Background: a cleaning robot charges by driving its nose against two sprung contacts. Each contact meets one of these strips.

Requirements, from the strip's centre:

- It sits in a pocket of an insulator, 102.6 × 21.6 and 4 deep, and stands 8 proud of it.
- Two M5 screws hold it from behind, 35 to each side. They pass a washer of 1.2 and a metal sleeve of 8 that ends at the pocket's floor; the charging lead is clamped under one of them.
- 60 A flows for hours at a time.
- The contacts strike and rub the front face at every docking, so nothing there may catch them.
- Damp air and road salt.
- 400 a year.

Copper carries the current with ease: 21 × 12 mm is 252 mm², so 60 A is about 0.24 A/mm². The thickness comes from the pocket, 4 mm inside and 8 mm outside, and leaves copper to wear away, as far as the screw holes allow.

It is a sawn length of flat bar, 102 mm long and milled to 21 × 12 from a larger stock size, which leaves 0.3 mm all round in the pocket. The long edges are rounded by 1 mm so that the contacts don't snag. So are the front edges of the two sawn ends: they stand 8 mm proud, and a contact that arrives off centre would catch on them if they were sharp.

The front face stays whole. Both M5 holes are blind, drilled from behind to 9.4 mm at full diameter and threaded with a bottoming tap. The drill's point, which isn't drawn, goes 1.3 mm deeper and leaves 1.3 mm of copper in front; the strip is changed before that has worn off. A 16 mm screw reaches 6.8 mm in after washer and sleeve, so it can't bottom. The copper stays bare, since any coating would be rubbed off.

The model, in CadQuery:

```python
"""Dock strip. The origin is its centre; its length runs along z, and its front faces +y."""

import cadquery as cq

STRIP = (102, 21, 12)
STRIP_STUDS = (-35, 35)

studs = (
    cq.Workplane("XZ", origin=(0, -STRIP[2] / 2, 0))
    .pushPoints([(0, z) for z in STRIP_STUDS])
    .circle(5 / 2)
    .extrude(-9.4)
)

strip = (
    cq.Workplane("XY")
    .box(STRIP[1], STRIP[2], STRIP[0])
    .edges("|Z and <Y")
    .fillet(1)
    .faces(">Y")
    .edges()
    .fillet(1)  # all round the front, so that no contact catches on the ends
    .cut(studs)
)

result = strip
```
